A floating mower shell rests on four spring posts, and this part is the top of each. Take the upper end of the post's close-wound spring as zero. The spring has a 10 mm bore, 14 mm outside and 6 mm of its length free for a fixing. A rubber socket in the shell snaps onto a 10 mm ball whose centre is 18 mm up. A rubber boot with a 7.5 mm bore must grip between 2.5 and 6 mm up and keep water out. In use the part sees about 3 N down, 9 N up when the shell is raised, and 2.5 N sideways in a light bump. It works outdoors; 160,000 are needed a year.

The ball is snapped in and out of rubber and rocks there, so I want a smooth, tough, slippery plastic: acetal, injection moulded.

The lower end is a spigot of about 10.4 mm. The spring is wound 6 mm onto it and grips by the 0.4 mm it has to open. A 13.6 mm flange above sits on the spring's end and takes the downward load. The neck starts at 8.4 mm, so the boot is stretched over it and seals, then narrows to about 7.3 mm under the ball to leave room for rocking.

Solid, the 10 mm ball would sink and lose its roundness. A tapered hole, 4.4 mm at its mouth, runs up from below into the ball and leaves at least 1.6 mm of wall in the neck. The tool parts through the axis, which frees ball and flange, and one slide forms the hole.

CAD program (build123d, mm):

```python
"""Ball stud. The upper end of the spring, zero in the brief, lies at z = 176 here (STUD_Z); z points up."""

import math
from build123d import *

LID_DECK = 155
BALL_Z = 194
BALL_D = 10


def lean(angle):
    return math.tan(math.radians(angle))


def peg(x, y, z0, z1, d, draft=1.0):
    """A round of diameter d at z0 that narrows toward z1 by the draft; a negative draft widens it."""
    at, tip = Plane((x, y, z0), x_dir=(1, 0, 0), z_dir=(0, 0, z1 - z0)), d / 2 - abs(z1 - z0) * lean(draft)
    return Solid.make_cone(d / 2, tip, abs(z1 - z0), at) if draft else Solid.make_cylinder(d / 2, abs(z1 - z0), at)


def turned(profile, x=0.0, y=0.0):
    """An (r, z) profile turned about an upright axis."""
    return Solid.revolve(Face(Wire.make_polygon([(r, 0, z) for r, z in profile])), 360, Axis.Z).moved(Pos(x, y, 0))


def cut(*shapes):
    add(list(shapes), mode=Mode.SUBTRACT)


STUD_Z = LID_DECK + 21
SPIGOT_R = 5.2

with BuildPart() as stud:
    add(turned([(0, STUD_Z - 6), (4.5, STUD_Z - 6), (SPIGOT_R - 0.03, STUD_Z - 5.4), (SPIGOT_R + 0.03, STUD_Z), (6.8, STUD_Z + 0.1), (6.8, STUD_Z + 2), (4.2, STUD_Z + 2.4), (3.6, BALL_Z - 2), (0, BALL_Z - 2)]))
    with Locations((0, 0, BALL_Z)):
        Sphere(BALL_D / 2)
    cut(peg(0, 0, STUD_Z - 6, BALL_Z + 2, 4.4, 0.6))

result = stud.part
```
